- Job: guide, latch and screen a cable plug, and carry its forces to a circuit board.
- Datum: mouth centre projected onto the board; x right as seen from the mouth, y inward, z up; mm.
- Plug: opening 12.85 × 2.83, centred at z = 2.185, lower left corner cut 1.12 at 45°. Latch openings in both top corners: 1.55 across, 0.9 down the side, y = 0.66 to 1.96. Each takes 15 N outward. Levering adds 10 N down, 10 outside the mouth.
- Insulator, 12.70 × 2.68, enters from the rear. Its side lugs, z = 1.735 to 2.535, stop at y = 6.75 and push forward with 25 N. Two top seats at x = ±4, y = 7.22, leaning 15°, push rearward with 40 N together.
- Insulator pegs from y = 5.5 rearward, and bare contact legs from y = 6.65, pass down within x = ±6.4.
- Board: four solder lands, centred at y = 3.75 and 8.47, x = ±7.35; no slots.
- Reflow at 260 °C.
- 1,000,000 a year.

Thin walls, an exact opening and a million parts a year point to folded strip: half-hard stainless 304, 0.30 thick, nickel plated for soldering.

The strip closes along the floor. Two dovetails with swaged flanks keep that seam shut under a levered plug, though the wall beside the left latch opening may yield. The floor ends at y = 5.4, clear of the pegs and bare legs, and a 0.5 strap behind each front leg ties it to the wall.

Four legs turn out into flat feet, 1.50 wide in front and 1.06 behind.

The 0.66 strips ahead of the latch openings take 15 N each. As pinned beams 2.45 long they see about 460 MPa, against a yield near 760.

Rear notches stop the lugs at y = 6.75. Two roof tabs, 0.85 wide, are pressed down 0.30 so that their whole ends meet the leaning seats. A 0.10 lead-in is coined round the mouth.

CAD program (FreeCAD, mm):

```python
"""Shell as finished, with the lead-in coined, the seam swaged and the roof tabs pressed home."""

import FreeCAD as App
import Part
from FreeCAD import Vector
from math import radians, tan

MOUTH_W, MOUTH_H = 12.85, 2.83
KEY = 1.3  # the chamfered corner that bars an inverted plug
WINDOW_Y, WINDOW_L, WINDOW_W, WINDOW_H = 0.66, 1.3, 1.55, 0.9
SHEET, BEND_R, CORNER_R = 0.3, 0.3, 0.2
LEAD_IN = 0.1  # coined round the mouth
SHELL_L, ROOF_Z = 9, 3.9
FOOT_SPAN, FOOT_R = 15.38, 0.3
FRONT_LEG_Y, FRONT_LEG_W, REAR_LEG_W = 3, 1.5, 1.06
RELIEF, STRAP_W = 0.4, 0.5
RELIEF_Z = {-1: 2.05, 1: 1.2}  # left and right
FLOOR_X = {-1: 4, 1: 4.5}  # where the front legs are cut from the floor
NOTCH_Y, NOTCH_H = 6.75, 0.9
TAB_X, TAB_W, TAB_FRONT_Y, TAB_ROOT_Y = 4, 0.85, 6.85, 8.4
TAB_KNEE_Y, TAB_RAMP, TAB_DROP = 8.1, 40, 0.3
TAB_BEVEL = 15  # the tab's end wedges down its seat, and both stand square to the line from its root, so a push cannot lift it
TAB_SLOT = 0.37  # as narrow as a punch can be
DOVETAIL_YS, DOVETAIL_L, DOVETAIL_NECK, DOVETAIL_HEAD, SEAM = (1.5, 3.9), 0.7, 0.9, 1.5, 0.01
SWAGE = (1.3, 0.6, 0.03)  # struck from below over each flank of a dovetail
HALF_W = MOUTH_W / 2 + SHEET
BELLY_Z = ROOF_Z - MOUTH_H - 2 * SHEET
MID_Z = (ROOF_Z + BELLY_Z) / 2
SKIRT_Z = BEND_R + SHEET
FLOOR_L = FRONT_LEG_Y + FRONT_LEG_W + RELIEF + STRAP_W
RELIEF_YS = (FRONT_LEG_Y - RELIEF / 2, FRONT_LEG_Y + FRONT_LEG_W + RELIEF / 2, FLOOR_L + RELIEF / 2)
LEGS = ((FRONT_LEG_Y, FRONT_LEG_W), (SHELL_L - REAR_LEG_W, REAR_LEG_W))
TAB_TIP_Y = TAB_FRONT_Y + TAB_SLOT  # the seat's edge lies under the flat tab's end, so the tab sinks behind it
X, Y, Z = Vector(1, 0, 0), Vector(0, 1, 0), Vector(0, 0, 1)
EPS = 1e-6


def prism(points, depth):
    """The polygon through the points, extruded along the vector depth."""
    return Part.Face(Part.makePolygon(points + points[:1])).extrude(depth)


def parallel(edge, axis):
    return isinstance(edge.Curve, Part.Line) and edge.tangentAt(edge.FirstParameter).cross(axis).Length < EPS


def fillet_at(shape, point, radius):
    """Round the edge whose middle is nearest to the point."""
    edge = min(shape.Edges, key=lambda e: e.CenterOfMass.distanceToPoint(point))
    return shape.makeFillet(radius, [edge])


def seam_line():
    points = [(0, -SHEET)]
    for y in DOVETAIL_YS:
        points += [(0, y - DOVETAIL_NECK / 2), (DOVETAIL_L, y - DOVETAIL_HEAD / 2), (DOVETAIL_L, y + DOVETAIL_HEAD / 2), (0, y + DOVETAIL_NECK / 2)]
    points += [(0, FLOOR_L + SHEET)]
    return Part.makePolygon([Vector(x, y, 0) for x, y in points])


shell = prism(
    [
        Vector(-HALF_W, 0, ROOF_Z),
        Vector(-HALF_W, 0, BELLY_Z + KEY),
        Vector(KEY - HALF_W, 0, BELLY_Z),
        Vector(HALF_W, 0, BELLY_Z),
        Vector(HALF_W, 0, ROOF_Z),
    ],
    Vector(0, SHELL_L, 0),
)
shell = shell.makeFillet(BEND_R + SHEET, [e for e in shell.Edges if parallel(e, Y)])
ends = [f for f in shell.Faces if f.CenterOfMass.y < EPS or f.CenterOfMass.y > SHELL_L - EPS]
shell = shell.makeThickness(ends, -SHEET, 1e-4, True)
rim = min(shell.Faces, key=lambda f: f.CenterOfMass.y)
mouth = min(rim.Wires, key=lambda w: w.BoundBox.XLength)
shell = shell.makeChamfer(LEAD_IN, mouth.Edges)

for side, top in RELIEF_Z.items():
    wall_x = side * (HALF_W - SHEET / 2)
    # the floor ends short of the tails, and gives its metal to the front leg; a strap behind the leg ties it to the wall
    shell = shell.cut(Part.makeBox(HALF_W, SHELL_L, top, Vector(min(0, side * HALF_W), FLOOR_L, 0)))
    leg_gap = HALF_W - FLOOR_X[side]
    shell = shell.cut(
        Part.makeBox(
            2 * leg_gap, FRONT_LEG_W + 2 * RELIEF, top,
            Vector(side * HALF_W - leg_gap, FRONT_LEG_Y - RELIEF, 0),
        )
    )
    # skirt, legs and solder feet
    shell = shell.fuse(
        Part.makeBox(
            SHEET, SHELL_L - FLOOR_L - RELIEF, top - SKIRT_Z,
            Vector(wall_x - SHEET / 2, FLOOR_L + RELIEF, SKIRT_Z),
        )
    )
    for y, width in LEGS:
        leg = prism(
            [
                Vector(side * HALF_W, y, top),
                Vector(side * HALF_W, y, SHEET),
                Vector(side * FOOT_SPAN / 2, y, SHEET),
                Vector(side * FOOT_SPAN / 2, y, 0),
                Vector(side * (HALF_W - SHEET), y, 0),
                Vector(side * (HALF_W - SHEET), y, top),
            ],
            Vector(0, width, 0),
        )
        leg = fillet_at(leg, Vector(side * HALF_W, y + width / 2, SHEET), BEND_R)
        leg = fillet_at(leg, Vector(side * (HALF_W - SHEET), y + width / 2, 0), BEND_R + SHEET)
        shell = shell.fuse(leg)
    shell = shell.removeSplitter()
    # round ends of the bend reliefs, and the notch that stops the housing's lug
    for y in RELIEF_YS:
        shell = shell.cut(Part.makeCylinder(RELIEF / 2, SHEET, Vector(wall_x + SHEET / 2, y, top), -X))
    notch = Part.makeBox(
        SHEET, 2 * (SHELL_L - NOTCH_Y), NOTCH_H,
        Vector(wall_x - SHEET / 2, NOTCH_Y, MID_Z - NOTCH_H / 2),
    )
    notch = notch.makeFillet(CORNER_R, [e for e in notch.Edges if parallel(e, X)])
    shell = shell.cut(notch)
shell = shell.removeSplitter()
shell = shell.makeFillet(
    FOOT_R,
    [e for e in shell.Edges if parallel(e, Z) and abs(e.CenterOfMass.x) > FOOT_SPAN / 2 - EPS],
)

# windows for the plug's latch hooks
for side in (-1, 1):
    window = Part.makeBox(
        2 * WINDOW_W, WINDOW_L, 2 * WINDOW_H,
        Vector(side * HALF_W - WINDOW_W, WINDOW_Y, ROOF_Z - WINDOW_H),
    )
    window = window.makeFillet(CORNER_R, [e for e in window.Edges if not parallel(e, Y)])
    shell = shell.cut(window)

# roof tabs, pressed down into the housing's pockets: their ends take the mating push
slot_in, slot_mid, slot_out = TAB_W / 2, (TAB_W + TAB_SLOT) / 2, TAB_W / 2 + TAB_SLOT
right_end = Part.Arc(
    Vector(slot_in, TAB_ROOT_Y, ROOF_Z),
    Vector(slot_mid, TAB_ROOT_Y + TAB_SLOT / 2, ROOF_Z),
    Vector(slot_out, TAB_ROOT_Y, ROOF_Z),
).toShape()
sides = Part.makePolygon([
    Vector(slot_out, TAB_ROOT_Y, ROOF_Z),
    Vector(slot_out, TAB_FRONT_Y, ROOF_Z),
    Vector(-slot_out, TAB_FRONT_Y, ROOF_Z),
    Vector(-slot_out, TAB_ROOT_Y, ROOF_Z),
])
left_end = Part.Arc(
    Vector(-slot_out, TAB_ROOT_Y, ROOF_Z),
    Vector(-slot_mid, TAB_ROOT_Y + TAB_SLOT / 2, ROOF_Z),
    Vector(-slot_in, TAB_ROOT_Y, ROOF_Z),
).toShape()
root = Part.LineSegment(Vector(-slot_in, TAB_ROOT_Y, ROOF_Z), Vector(slot_in, TAB_ROOT_Y, ROOF_Z)).toShape()
opening = Part.Face(Part.Wire([right_end] + sides.Edges + [left_end, root])).extrude(Vector(0, 0, -SHEET))
opening = opening.makeFillet(
    TAB_SLOT / 2,
    [e for e in opening.Edges if parallel(e, Z) and e.CenterOfMass.y < TAB_FRONT_Y + EPS],
)
high, low = ROOF_Z - SHEET, ROOF_Z - SHEET - TAB_DROP  # undersides of the tab's root and end
ramp_end_y = TAB_KNEE_Y - TAB_DROP / tan(radians(TAB_RAMP))
miter = SHEET / 2 * tan(radians(TAB_RAMP / 2))
tab = prism(
    [
        Vector(-TAB_W / 2, y, z)
        for y, z in (
            (TAB_ROOT_Y, ROOF_Z),
            (TAB_KNEE_Y - miter, ROOF_Z),
            (ramp_end_y - miter, high),
            (TAB_TIP_Y, high),
            (TAB_TIP_Y + SHEET * tan(radians(TAB_BEVEL)), low),
            (ramp_end_y + miter, low),
            (TAB_KNEE_Y + miter, high),
            (TAB_ROOT_Y, high),
        )
    ],
    Vector(TAB_W, 0, 0),
)
for y, z, radius in (
    (TAB_KNEE_Y - miter, ROOF_Z, BEND_R + SHEET),
    (TAB_KNEE_Y + miter, high, BEND_R),
    (ramp_end_y - miter, high, BEND_R),
    (ramp_end_y + miter, low, BEND_R + SHEET),
):
    tab = fillet_at(tab, Vector(0, y, z), radius)
for x in (-TAB_X, TAB_X):
    shell = shell.cut(opening.translated(Vector(x, 0, 0))).fuse(tab.translated(Vector(x, 0, 0)))
shell = shell.removeSplitter()

# dovetail seam along the floor; the swages spread the metal and shut it at the flanks
seam = seam_line().makeOffset2D(SEAM / 2)
shell = shell.cut(Part.Face(seam).extrude(Vector(0, 0, MID_Z)))
flank = (DOVETAIL_NECK + DOVETAIL_HEAD) / 4
swage_l, swage_w, swage_h = SWAGE
corners = [
    Vector(DOVETAIL_L / 2 - swage_l / 2, y + dy - swage_w / 2, BELLY_Z)
    for y in DOVETAIL_YS for dy in (-flank, flank)
]
shell = shell.multiFuse([Part.makeBox(swage_l, swage_w, SHEET, corner) for corner in corners]).removeSplitter()
for corner in corners:
    shell = shell.cut(Part.makeBox(swage_l, swage_w, swage_h, corner))

result = shell.removeSplitter()
Part.show(result)
```
